When a robot's control fails, two of these, one on the fixed base and one on the turning shoulder, must meet at 171° to either side and end the rotation within some 10° more. Heights count from the base's seat and radii from the joint's axis: the shoulder's seat faces down at 34 mm, inside an aluminium pocket that opens at 22 mm and spans 40° between radii 74 and 92, with 3.1 mm corners and 0.05 mm of play all round; a reducer fills the space up to radius 73.5 and the wall begins at 92.1; each seat has two M5 threads at radius 83, 26° apart. On the base a polyamide buffer, 12 mm high and 24° long, lies against each end of the block. A crash presses the two blocks together with an estimated 31 kN, shears the lower one's screws and drives it some 10° into a buffer, after which they may be replaced, and at two per arm 800 are needed a year.

One shape can serve both sides if it has a low foot for the screws and a nose that reaches across. To meet at 171°, the two noses together take up 180 - 171 = 9° to each side, so each is 9° wide. Their flanks point at the axis and meet flat.

The nose is 21 mm high: two of them overlap by 8 mm in the 34 mm between the seats. The foot is 12 mm high, fills the pocket and passes the other nose by 1 mm. In the shoulder its end presses on the aluminium with 31,000 / (18 × 12) = 144 MPa; on the base it crushes a buffer. The screw heads are sunk in it.

At its root the nose measures 13 × 18 mm. The force acts 5 mm above, which gives about 306 MPa, near the yield of C45, so the blocks are renewed after a crash. They are milled from flat bar and zinc plated.

The model, in OpenSCAD:

```openscad
// J1 stop block.

$fn = 96;

CLEARANCE = 5.5;
COUNTERBORE = 9.5;
J1_STOP_RADII = [74, 92];
// half the angle about J1 and the height, of foot and nose
J1_STOP_FOOT = [20, 12];
J1_STOP_NOSE = [4.5, 21];
J1_STOP_HOLES = [83, 13];  // radius, angle from the middle
J1_STOP_UNDER_HEAD = 6.5;
TRACK_CORNER = 3.1;
eps = 0.5;

function polar(radius, angle) = radius * [cos(angle), sin(angle)];

// A part of a ring, with its middle on the first axis.
module sector(inner, outer, half, radius, steps = 64) {
    offset(r = radius) offset(delta = -radius)
        polygon([
            for (i = [0 : steps]) polar(outer, half * (2 * i / steps - 1)),
            for (i = [0 : steps]) polar(inner, half * (1 - 2 * i / steps))
        ]);
}

module stop_foot() {
    sector(J1_STOP_RADII[0], J1_STOP_RADII[1], J1_STOP_FOOT[0], TRACK_CORNER);
}

// The origin lies on J1. The faces of the nose point at it, so that they meet flat.
module stop_block_cuts() {
    radius = J1_STOP_HOLES[0];
    spread = J1_STOP_HOLES[1];
    step = J1_STOP_FOOT[1];

    for (side = [0, 1]) mirror([0, side, 0]) {
        // Step
        rotate([0, 0, J1_STOP_NOSE[0]])
            translate([0, 0, step])
                cube([2 * radius, radius, J1_STOP_NOSE[1] - step + eps]);

        translate(polar(radius, spread)) {
            // Counterbores
            translate([0, 0, J1_STOP_UNDER_HEAD])
                cylinder(d = COUNTERBORE, h = step - J1_STOP_UNDER_HEAD + eps);
            // Screw holes
            translate([0, 0, -eps])
                cylinder(d = CLEARANCE, h = J1_STOP_UNDER_HEAD + 2 * eps);
        }
    }
}

difference() {
    linear_extrude(height = J1_STOP_NOSE[1]) stop_foot();
    stop_block_cuts();
}
```
